Under the front of a range-hood blower's scroll, whose floor is at z = -91, a box holds the run capacitor and the mains plug. From the wheel's centre (x right, y rearward, z up, in mm), the 28 x 55 can lies along x from -73 to -18, centred on y -72.4, z -74.5; a latching 14 x 21 connector stands in the right wall at (34.1, -75.5, -69.5); the lid meets the box at z -36 and, further back, on an 89.3 radius about y 4.5, z -4, with 8 wide front catches at x -32 and 20, z -40; the motor's cable comes down through the lid at (-81.3, -84.3); and 3.5 screws rise at (-58, -51) and (15, -51) through a lid face at z -84 into the scroll's bosses. Each of the 100,000 a year must keep 12 mm fingers off 230 V parts, in greasy air from -25 to +45 °C, and open with a screwdriver.

With mains terminals inside, the box needs a flame-retardant plastic, and PP also stands the grease. Injection moulding forms the 2 mm walls and every seat in one piece.

The floor is level with the scroll's, and the rim falls toward the rear along the scroll's curve. The box thus fills the free corner without adding height.

The can lies on two saddles. A 14 mm wide hook snaps over it, reaches 4.5 mm above its axis and presses it against the front wall with 0.2 mm of spring, so it needs no strap or screw. Below the hook's barb, the floor has a slot 1.8 mm wide. The mould reaches up through it to form the undercut, which would otherwise need a moving core. The slot also drains the box, and is far too narrow for a finger.

Two windows of 9 x 3 mm take the lid's catches. Recesses 5 mm deep hide the screw heads.

CAD program (CadQuery, mm):

```python
"""Box."""

from math import radians, tan
import cadquery as cq

DRAFT = 0.6
FRONT_Y = -82.5
AXIS_Z = 91
SPIRAL_R = {-1: (87, 90), 1: (70, 107)}  # front and rear arc of each half
CLEAR_D = 3.9
HEAD_D = 7.2
SKIN = 2
BOX_RIGHT, BOX_REAR, BOX_TOP, BOX_R, BOX_DRAFT = 35, -39.5, -36, 6, 1.5
BOX_ROWS = [(-53, -81.2, -89), (-47, -81.5, -90), (BOX_TOP, -89, -92), (BOX_TOP + SKIN, -89, -92)]  # height, left side, front
CATCHES = (-32, 20)
CATCH_W = 8
CATCH_Z = -39
BOX_SCREWS, BOX_SEAT = [(-58, -51), (15, -51)], -86
CAP_D, CAP_L, CAP_PLAY, CAP_AT, SADDLES = 28, 55, 0.3, (-73, -72.4, -74.5), (-68, -26)
HOOK_X, HOOK_W, HOOK_OVER, HOOK_GRIP = -42, 14, 4.5, 0.2  # it reaches past the can's axis, and is sprung against it
PLUG_AT = (34.1, -75.5, -69.5)
PLUG_W = 14
PLUG_H = 21


def level(z):
    """The level plane at z."""
    return cq.Workplane("XY", origin=(0, 0, z))


def under_lid():
    """All below the box's rim, which is level in front and then follows the scroll."""
    arc = SPIRAL_R[-1][0]
    side = cq.Workplane("YZ", origin=(-150, 0, 0))
    scroll = side.center(FRONT_Y + arc, arc - AXIS_Z).circle(arc + 0.3 + SKIN).extrude(300)
    return (
        cq.Workplane("YZ", origin=(-150, 0, 0))
        .polyline([(-150, -150), (0, -150), (0, BOX_TOP), (-150, BOX_TOP)])
        .close()
        .extrude(300)
        .cut(scroll)
    )


def tub(inset):
    """The box's outside, or its room: near the rim it flares forward, and to the left for the cable."""
    rows = []
    for z, left, front in BOX_ROWS:
        less = 2 * inset + (BOX_TOP - z) * tan(radians(BOX_DRAFT))
        width, depth = BOX_RIGHT - left - less, BOX_REAR - front - less
        row = cq.Sketch().rect(width, depth).vertices().fillet(BOX_R - inset)
        rows.append(row.moved(cq.Location((left + inset + width / 2, front + inset + depth / 2, z))))
    lower = cq.Workplane("XY").placeSketch(rows[0]).extrude(-(AXIS_Z + BOX_ROWS[0][0] - inset), taper=BOX_DRAFT)
    return (
        cq.Workplane("XY")
        .placeSketch(*rows)
        .loft(ruled=True)
        .union(lower)
        .faces("<Z")
        .edges()
        .fillet(BOX_R - 1.2 - inset)
    )


def screw_cones(radius, start, end, taper):
    """A cone at each of the box's screws."""
    return level(start).pushPoints(BOX_SCREWS).circle(radius).extrude(end - start, taper=taper)


def capacitor_room():
    """Takes the largest can, which lies on the saddles."""
    return cq.Workplane("YZ", origin=CAP_AT).center(0, CAP_PLAY).circle(CAP_D / 2 + CAP_PLAY).extrude(CAP_L)


def under_hook():
    """The slot in the floor below the hook's barb, which also drains the box."""
    return (
        level(-AXIS_Z)
        .center(HOOK_X, CAP_AT[1] + CAP_D / 2 - 1.8 / 2)
        .rect(HOOK_W + 1, 1.8)
        .extrude(AXIS_Z + CAP_AT[2], taper=DRAFT)
    )


box = tub(0).cut(tub(SKIN)).intersect(under_lid())

# Saddles and end stops for the capacitor
saddles = (
    level(1 - AXIS_Z)
    .pushPoints([(x, CAP_AT[1] - 1) for x in SADDLES])
    .rect(1.5, CAP_D)
    .pushPoints([(CAP_AT[0] - 1.4, CAP_AT[1]), (CAP_AT[0] + CAP_L + 1.4, CAP_AT[1])])
    .rect(1.5, 10)
    .extrude(9, taper=1)
    .cut(capacitor_room())
    .intersect(tub(SKIN / 2))
)
box = box.union(saddles)

# Hook that snaps over the can and presses it to the front wall
can = cq.Workplane("YZ", origin=CAP_AT).center(-HOOK_GRIP, 0).circle(CAP_D / 2).extrude(CAP_L)
hook = (
    level(1 - AXIS_Z)
    .center(HOOK_X, CAP_AT[1] + CAP_D / 2 + 0.5)
    .rect(HOOK_W, 3)
    .extrude(AXIS_Z - 1 + CAP_AT[2] + HOOK_OVER, taper=DRAFT)
    .cut(can)
)
box = box.union(hook).cut(under_hook())

# Windows for the lid's catches
for x in CATCHES:
    box = box.cut(cq.Workplane("XY", origin=(x, BOX_ROWS[-1][2], CATCH_Z - 1.5)).box(CATCH_W + 1, 10, 3))

# Sunk seats for the screws
box = (
    box.union(screw_cones(HEAD_D / 2 + SKIN, 1 - AXIS_Z, BOX_SEAT + SKIN, 2))
    .cut(screw_cones(HEAD_D / 2 + 0.3, -AXIS_Z, BOX_SEAT, 2))
    .cut(screw_cones(CLEAR_D / 2, BOX_SEAT, BOX_SEAT + SKIN, 1))
)
box = box.cut(cq.Workplane("XY", origin=PLUG_AT).box(10, PLUG_W + 0.2, PLUG_H + 0.2))

result = box
```
